- The plate closes a folding propeller's hub from above, and the blades' lift bears on it.
- Datum: shaft axis at the plate's underside; blades point along ±y.
- Supports: posts at (0, ±18), each with an M4 x 30 screw through it, and pillars at (±8.4, 0).
- Blade pivots: steel sleeves at (0, ±35) end at the underside. An M5 x 16 screw enters each and needs at least 12 mm of thread.
- Nylon washers, 24 mm across, lie under the plate at the pivots.
- Upward load at each pivot: 60 N of lift, and 52 N from a spring under the blade. The blades' outward pull acts between yoke and plate, and the sleeves pass about 1.7 kN of it to the plate.
- Speed up to 6,900 rpm, in sun and spray.
- Six hubs per aircraft make 18,000 a year.

This is a flat part with four holes, needed 18,000 times a year, so one stroke of a compound die pierces and blanks it. Piercing and blanking together keeps the holes true to the outline, which helps balance. 5052-H32 sheet stamps cleanly and resists spray.

The M5 screw sets an upper limit on thickness: 16 - 12 = 4 mm. At 3.04 mm there are 13 mm of thread in the sleeve. If the plate alone carried the load, 112 N at 17 mm beyond the post would give 1.9 N m. On 22 mm of width less the 4.5 mm hole, that is about 71 MPa. The 1.7 kN of pull on the same 53 mm² adds 32 MPa, and the sum is well under the sheet's yield of some 190 MPa.

The outline is 92 mm long and 22 mm wide over the washers, widening to 26 mm at the pillars, with 9.5 mm end radii. Holes of 4.5 and 5.3 mm clear the screws.

CAD program (OpenSCAD, mm):

```openscad
// Hub plate.

$fn = 96;

CLEAR_4 = 4.5;  // clearance holes
CLEAR_5 = 5.3;
HUB_SCREW_Y = 18;
BLADE_PIVOT_Y = 35;
HUB_TOP_PLATE = 3.04;
HUB_END_R = 11;

eps = 0.01;

// The outline with its outer and inner corners rounded by r.
module rounded(r) {
    offset(r = -r) offset(r = 2 * r) offset(delta = -r) children();
}

// Round holes, d across, from z0 to z1 at each place.
module bore(d, z0, z1, at = [[0, 0]]) {
    for (p = at)
        translate([p[0], p[1], z0 - eps])
            cylinder(d = d, h = z1 - z0 + 2 * eps);
}

HUB_SCREWS = [[0, -HUB_SCREW_Y], [0, HUB_SCREW_Y]];
BLADE_PIVOTS = [[0, -BLADE_PIVOT_Y], [0, BLADE_PIVOT_Y]];
HUB_WAIST = 13;
HUB_PLAN = [
    [-HUB_END_R, -BLADE_PIVOT_Y - HUB_END_R],
    [HUB_END_R, -BLADE_PIVOT_Y - HUB_END_R],
    [HUB_END_R, -HUB_SCREW_Y],
    [HUB_WAIST, 0],
    [HUB_END_R, HUB_SCREW_Y],
    [HUB_END_R, BLADE_PIVOT_Y + HUB_END_R],
    [-HUB_END_R, BLADE_PIVOT_Y + HUB_END_R],
    [-HUB_END_R, HUB_SCREW_Y],
    [-HUB_WAIST, 0],
    [-HUB_END_R, -HUB_SCREW_Y]
];
HUB_PLATE_R = HUB_END_R - 1.5;

module plate() {
    difference() {
        linear_extrude(HUB_TOP_PLATE)
            rounded(HUB_PLATE_R) polygon(HUB_PLAN);
        bore(CLEAR_4, 0, HUB_TOP_PLATE, at = HUB_SCREWS);
        bore(CLEAR_5, 0, HUB_TOP_PLATE, at = BLADE_PIVOTS);
    }
}

plate();
```
